We need the underside cover of a small brush gearbox. It closes the gear chamber and holds the brush shaft's lower bearing. Measure from the brush axis and the housing's rim; sizes in mm.

The rim's outline is drawn round three arcs: 14.4 about the axis, 18.5 about (0, -18.5) and 12.9 about (-10.0, -10.8). Its wall is 1.5. The housing has 1.75 pilot holes at (11.6, -13.1), (-11.1, -24.9) and (4.4, -30.5), opening 2.4 above the rim, and at (-11.3, 9.8), level with it. They take 2.2 x 8 tapping screws, with heads 4.2 wide and 1.83 high.

A bronze bush, 12 x 16 x 4, has its top 0.8 above the rim. Below it a felt ring, 14.8 x 1.5, is to be squeezed to 1.3 round a turning 11.9 collar. A 2 mm gear pin at (-10.0, -10.8) ends 1 below the rim, and its gear rests 0.8 above. The brush's gear rests on the bush; its teeth, 24.2 across, turn 1.1 above the rim.

The bush brings 110 N sideways and 50 N downward. Hair and dust outside; inside, synthetic oil and grease that are safe for ABS; straight-pull moulds; 200,000 a year.

The bush decides this part. I mould the cover in ABS as a 1.5 mm plate, with a 19 mm tower round the brush axis. The bush's seat is 16.1 mm, with eight ribs standing in to 15.8, so each rib is crushed 0.1 mm and small errors of the moulded bore don't loosen the grip. A shoulder under the bush takes the 50 N pull.

Below the shoulder a gland 1.3 mm deep squeezes the felt. It narrows by 7 degrees a side, which wedges the ring inward on the collar. The collar leaves through a 12.4 mm hole.

A lip 0.8 mm high locates the plate inside the housing, with 0.1 mm of play. A 2.12 mm socket holds the end of the gear pin, and the boss round it carries the gear. Three wells reach up to the housing's bosses and sink the screw heads. The fourth screw sits in a tab, and its head stands proud.

The model, in CadQuery:

```python
"""Left cover. The origin is on the motor's axis, above the rim: the brush axis stands at (0, 18.5), the housing's rim at z = -12, and z points up."""

from math import acos, atan2, cos, degrees, dist, radians, sin, tan
import cadquery as cq


def polar(radius, angle, about=(0, 0)):
    return about[0] + radius * cos(radians(angle)), about[1] + radius * sin(radians(angle))


def bearing(start, end):
    return degrees(atan2(end[1] - start[1], end[0] - start[0]))


def tangent_normal(a, b):
    """Direction of the outward normal of the tangent that runs counter-clockwise from circle a to circle b; a circle is (centre, radius)."""
    return bearing(a[0], b[0]) - degrees(acos((a[1] - b[1]) / dist(a[0], b[0])))


FAST_MODULE, PINION_TEETH, WHEEL_TEETH = 0.4, 10, 53  # first mesh
SLOW_MODULE, DRIVER_TEETH, OUTPUT_TEETH = 0.6, 10, 39  # second mesh
PIN_D, RUNNING_PLAY = 2, 0.12  # the gears' pins, and the play on the diameter of each gear's bearings
GEAR_BORE = PIN_D + RUNNING_PLAY
FAST_CENTRES = FAST_MODULE * (PINION_TEETH + WHEEL_TEETH) / 2 + RUNNING_PLAY / 2
SLOW_CENTRES = SLOW_MODULE * (DRIVER_TEETH + OUTPUT_TEETH) / 2
NOSE_Y = 18.5
MOTOR_AT, OUTPUT_AT = (0, 0), (0, NOSE_Y)
LOBE_ANGLE = 90 + degrees(acos((FAST_CENTRES**2 + NOSE_Y**2 - SLOW_CENTRES**2) / (2 * FAST_CENTRES * NOSE_Y)))
IDLER_AT = polar(FAST_CENTRES, LOBE_ANGLE)
WALL = 1.5
DRAFT = 1
RIM_Z = -12
CUP_R, NOSE_R, LOBE_R = 18.5, 14.4, 12.9
DECK_EDGE = 0.8
SINK = 0.05  # the outline's largest arc is drawn this much smaller than the rim's
CIRCLES = [(MOTOR_AT, CUP_R - SINK), (OUTPUT_AT, NOSE_R), (IDLER_AT, LOBE_R)]
IDLER_PIN_LENGTH = 12
IDLER_PIN_TOP = -1
PIN_BOSS_D = 4.6
SCREW_CIRCLE_R, SCREW_ANGLES = 12.8, (25, 210, 290)
BOSS_SCREWS = [polar(SCREW_CIRCLE_R, angle) for angle in SCREW_ANGLES]
EAR_SCREW = (-11.3, 28.3)  # the fourth cover screw, in the tab
BOSS_Z = -9.6
LEAD_IN, ROOT_R = 0.3, 0.4
COVER_Z, COVER_INSET, COVER_EDGE = RIM_Z - WALL, 0.5, 0.3
LIP, LIP_HEIGHT, LIP_PLAY = 1, 0.8, 0.1
TAB_R, SCREW_HOLE_D, WELL_D, WELL_WALL = 2.4, 2.5, 4.8, 1.1
SCREW_GRIP = 1.9
PAD_D = 4.1
THRUST_Z = -11.2  # both gears rest at this level
PIN_END_PLAY = 0.3
SOCKET_Z = IDLER_PIN_TOP - IDLER_PIN_LENGTH - PIN_END_PLAY
BUSH_D = 16
BUSH_LENGTH = 4
BUSH_Z, BUSH_SEAT_D = THRUST_Z - BUSH_LENGTH, BUSH_D + 0.1
CRUSH_RIBS, CRUSH_RIB_R, CRUSH_D = 8, 0.6, BUSH_D - 0.2  # the ribs are crushed 0.1 a side and grip the bush
SEAL_D = 14.8
SEAL_THICK = 1.5
SEAL_SQUEEZE = 0.2
GLAND_D, GLAND_Z, GLAND_TAPER = SEAL_D + 0.1, BUSH_Z - SEAL_THICK + SEAL_SQUEEZE, 7
TOWER_D, TOWER_Z, TOWER_HOLE_D = BUSH_D + 2 * WALL, GLAND_Z - 1, 12.4


def disc(diameter, z, at):
    return cq.Workplane("XY", origin=(*at, z)).circle(diameter / 2)


def hole(diameter, mouth, floor, at):
    """A hole with a lead-in, running down from its mouth."""
    r = diameter / 2
    return (
        cq.Workplane("XZ", origin=(*at, 0))
        .polyline([(0, mouth), (r + LEAD_IN, mouth), (r, mouth - LEAD_IN), (r, floor), (0, floor)])
        .close()
        .revolve(360, (0, 0, 0), (0, 1, 0))
    )


def boss(diameter, root, tip, at, draft=DRAFT):
    """A drafted boss that grows from a face with a fillet."""
    r, way, lean = diameter / 2, 1 if tip > root else -1, radians(draft)
    tip_r, foot_r, sunk = r - abs(tip - root) * tan(lean), r + 1.5 * ROOT_R, root - way * LEAD_IN
    setback = ROOT_R / tan(radians(90 + draft) / 2)  # from the corner to the ends of the fillet
    return (
        cq.Workplane("XZ", origin=(*at, 0))
        .moveTo(0, sunk)
        .lineTo(foot_r, sunk)
        .lineTo(foot_r, root)
        .lineTo(r + setback, root)
        .tangentArcPoint((r - setback * sin(lean), root + way * setback * cos(lean)), relative=False)
        .lineTo(tip_r, tip)
        .lineTo(0, tip)
        .close()
        .revolve(360, (0, 0, 0), (0, 1, 0))
    )


def teardrop(inset, z):
    """The gearbox in plan: tangents round the cup, the nose and the lobe."""
    normals = [tangent_normal(a, b) for a, b in zip(CIRCLES, CIRCLES[1:] + CIRCLES[:1])]
    centre, radius = CIRCLES[0]
    outline = cq.Workplane("XY", origin=(0, 0, z)).moveTo(*polar(radius - inset, normals[-1], centre))
    for k, (centre, radius) in enumerate(CIRCLES):
        next_centre, next_radius = CIRCLES[(k + 1) % len(CIRCLES)]
        middle = normals[k - 1] + (normals[k] - normals[k - 1]) % 360 / 2
        outline = outline.threePointArc(
            polar(radius - inset, middle, centre), polar(radius - inset, normals[k], centre)
        ).lineTo(*polar(next_radius - inset, normals[k], next_centre))
    return outline.close()


def cover_skin():
    """The cover's plate with its tab, tower and pin cap, solid."""
    inward = bearing(EAR_SCREW, OUTPUT_AT)
    tab = (
        cq.Workplane("XY", origin=(*polar(TAB_R, inward, EAR_SCREW), RIM_Z))
        .slot2D(4 * TAB_R, 2 * TAB_R, inward)
        .extrude(-WALL)
    )
    plate = teardrop(COVER_INSET, RIM_Z).extrude(-WALL).union(tab).faces("<Z").edges().chamfer(COVER_EDGE)
    tower = boss(TOWER_D, COVER_Z, TOWER_Z, OUTPUT_AT).faces("<Z").edges().fillet(DECK_EDGE)
    pin_cap = boss(PIN_BOSS_D, COVER_Z, SOCKET_Z - LIP, IDLER_AT, 10 * DRAFT)
    return plate.union(tower).union(pin_cap)


def make_left_cover():
    # Locating lip, with a lead-in
    lip = (
        teardrop(WALL + LIP_PLAY, RIM_Z)
        .extrude(LIP_HEIGHT, taper=DRAFT)
        .faces(">Z")
        .edges()
        .chamfer(LEAD_IN)
        .cut(teardrop(WALL + LIP_PLAY + LIP, RIM_Z).extrude(LIP_HEIGHT))
    )
    cover = cover_skin().union(lip)
    # Wells that sink the screws' heads
    for at in BOSS_SCREWS:
        cover = (
            cover.union(disc(WELL_D + 2 * WELL_WALL, RIM_Z, at).extrude(BOSS_Z - RIM_Z, taper=2 * DRAFT))
            .cut(disc(WELL_D, COVER_Z, at).extrude(BOSS_Z - SCREW_GRIP - COVER_Z, taper=2 * DRAFT))
            .cut(disc(SCREW_HOLE_D, BOSS_Z, at).extrude(-SCREW_GRIP))
        )
    # Pad and hole for the screw in the tab
    cover = cover.union(disc(PAD_D, COVER_Z, EAR_SCREW).extrude(WALL - SCREW_GRIP))
    cover = cover.cut(disc(SCREW_HOLE_D, RIM_Z, EAR_SCREW).extrude(-SCREW_GRIP))
    # Socket for the lower end of the intermediate gear's pin
    cover = cover.union(boss(PIN_BOSS_D, RIM_Z, THRUST_Z, IDLER_AT, 2 * DRAFT))
    cover = cover.cut(hole(GEAR_BORE, THRUST_Z, SOCKET_Z, IDLER_AT))
    # Seat of the bush, with crush ribs, a lead-in and a shoulder to stop on
    ribs = (
        cq.Workplane("XY", origin=(*OUTPUT_AT, RIM_Z))
        .polarArray(CRUSH_D / 2 + CRUSH_RIB_R, 180 / CRUSH_RIBS, 360, CRUSH_RIBS)
        .circle(CRUSH_RIB_R)
        .extrude(BUSH_Z - RIM_Z)
    )
    cover = cover.cut(disc(BUSH_SEAT_D, RIM_Z, OUTPUT_AT).extrude(BUSH_Z - RIM_Z).cut(ribs))
    lead_in = cq.Solid.makeCone(
        BUSH_SEAT_D / 2 + LEAD_IN,
        BUSH_SEAT_D / 2 - LEAD_IN,
        2 * LEAD_IN,
        pnt=cq.Vector(*OUTPUT_AT, RIM_Z),
        dir=cq.Vector(0, 0, -1),
    )
    cover = cover.cut(cq.Workplane(obj=lead_in))
    # Gland that wedges the hair seal inward, and the hole for the collar
    cover = cover.cut(disc(GLAND_D, BUSH_Z, OUTPUT_AT).extrude(GLAND_Z - BUSH_Z, taper=GLAND_TAPER))
    return cover.cut(disc(TOWER_HOLE_D, GLAND_Z, OUTPUT_AT).extrude(TOWER_Z - GLAND_Z))


result = make_left_cover()
```
